- Carries 16 A at 230 V from a circuit board's screw terminal to a thyristor module.
- Datum: the module's terminal screw, on the terminal's face; y toward the board.
- Both terminals take M4 screws, 40 mm apart, with faces nominally level. Allow ±1 mm in length and 0.35 mm in height.
- A ring current transformer surrounds the link from y = 17.1 to 28.2. Its 12 mm window is centred 2 mm above the terminal faces. The link is fitted after the ring.
- Conductors of another circuit lie 10.5 mm to one side of the axis at the module; keep 6 mm clear.
- Current density between the terminals at most 2.5 A/mm².
- The link may run 20 K hotter than the parts it joins, whose solder joints shouldn't be loaded.
- 8,000 pieces a year, in air up to about 60 °C.

The 6 mm gap allows 4.5 mm on each side of the axis, so the strip is 9 mm wide. At 0.8 mm thick it has 7.2 mm², or 2.2 A/mm² at 16 A. Copper ETP is tinned for the screwed joints. At 8,000 a year a tool that pierces and blanks in one stroke pays, with the hump bent afterwards.

A straight strip that is held at both ends and runs 20 K hotter would push with 120,000 × 17e-6 × 20 × 7.2 ≈ 290 N. A hump 8 mm long and 7 mm high bends instead, and leaves only a few newtons. It gives with the 0.35 mm step as well. It lies between y = 7.5 and 15.5, in front of the ring, so only the flat tail has to pass the window. The tail's farthest corners lie 4.9 mm from the window's centre, inside its 6 mm radius.

The module end has a round 4.5 mm hole, and the board end a slot 6.5 mm long, which takes up ±1 mm. The strip runs 4.5 mm past the first screw and 6 mm past the second. Corners have 1.5 mm radii.

The part in FreeCAD (millimetres):

```python
"""Input link. From a module's terminal, at the origin, back to the power board."""

import FreeCAD as App
import Part
from FreeCAD import Vector

M4_CLEAR = 4.5
SHEET, BEND_R = 1, 1
LINK_W, LINK_T, LINK_R, LINK_L = 9, 0.8, 1.5, 40  # the length lies between the screws
LINK_HEAD, LINK_TAIL, LINK_SLOT = 4.5, 6, 6.5  # past the module's screw, which leaves 6 to the other circuit; past the board's
HUMP_AT, HUMP_W, HUMP_H = 7.5, 8, 7  # gives with the step between module and board, and with heat
INPUT_LINK_SCREWS = [0]


def folded(middle_line, thickness=SHEET, radius=BEND_R):
    """The section of a sheet that is bent square at each corner of its middle line."""
    points = [Vector(0, y, z) for y, z in middle_line]
    ways = [(b - a).normalize() for a, b in zip(points, points[1:])]
    normals = [Vector(1, 0, 0).cross(way) * (thickness / 2) for way in ways]
    middle_r = radius + thickness / 2
    edges, starts, ends = [], [], []
    for side in (1, -1):
        start = points[0] + normals[0] * side
        starts.append(start)
        for p, a, b in zip(points[1:], ways, ways[1:]):
            centre = p + (b - a) * middle_r
            r = middle_r - side * a.cross(b).x * thickness / 2  # smaller on the inside of the bend
            first, last = centre - b * r, centre + a * r
            middle = centre + (a - b).normalize() * r
            edges.append(Part.LineSegment(start, first).toShape())
            edges.append(Part.Arc(first, middle, last).toShape())
            start = last
        end = points[-1] + normals[-1] * side
        edges.append(Part.LineSegment(start, end).toShape())
        ends.append(end)
    edges.append(Part.LineSegment(*starts).toShape())
    edges.append(Part.LineSegment(*ends).toShape())
    return Part.Face(Part.Wire(Part.sortEdges(edges)[0]))


def slot(length, width, thickness, y):
    """A slot along y, centred at y, as a solid to cut."""
    r, reach = width / 2, (length - width) / 2
    low, high = y - reach, y + reach
    wire = Part.Wire([
        Part.LineSegment(Vector(r, low, 0), Vector(r, high, 0)).toShape(),
        Part.Arc(Vector(r, high, 0), Vector(0, high + r, 0), Vector(-r, high, 0)).toShape(),
        Part.LineSegment(Vector(-r, high, 0), Vector(-r, low, 0)).toShape(),
        Part.Arc(Vector(-r, low, 0), Vector(0, low - r, 0), Vector(r, low, 0)).toShape(),
    ])
    return Part.Face(wire).extrude(Vector(0, 0, thickness))


def link_outline(screws, length=LINK_L, thickness=LINK_T):
    """A head over the modules' screws, which lie along x, and a stem back to a slot over the board's screw."""
    head_w = max(screws) - min(screws) + 2 * LINK_HEAD
    head = Part.makeBox(head_w, 2 * LINK_HEAD, thickness, Vector(-head_w / 2, -LINK_HEAD, 0))
    stem = Part.makeBox(LINK_W, length + LINK_TAIL, thickness, Vector(-LINK_W / 2, 0, 0))
    outline = head.fuse(stem).removeSplitter()
    outline = outline.makeFillet(LINK_R, [e for e in outline.Edges if e.BoundBox.ZLength > thickness / 2])
    for x in screws:
        outline = outline.cut(Part.makeCylinder(M4_CLEAR / 2, thickness, Vector(x, 0, 0)))
    return outline.cut(slot(LINK_SLOT, M4_CLEAR, thickness, length))


screws = INPUT_LINK_SCREWS

low, high, front, rear = LINK_T / 2, HUMP_H - LINK_T / 2, HUMP_AT + LINK_T / 2, HUMP_AT + HUMP_W - LINK_T / 2
hump = [(LINK_HEAD, low), (front, low), (front, high), (rear, high), (rear, low), (LINK_L / 2, low)]
link = link_outline(screws)
link = link.cut(Part.makeBox(LINK_W, HUMP_W + 2 * BEND_R, LINK_T, Vector(-LINK_W / 2, HUMP_AT - BEND_R, 0)))
section = folded(hump, LINK_T)
section.translate(Vector(-LINK_W / 2, 0, 0))
link = link.fuse(section.extrude(Vector(LINK_W, 0, 0))).removeSplitter()

result = link
Part.show(result)
```
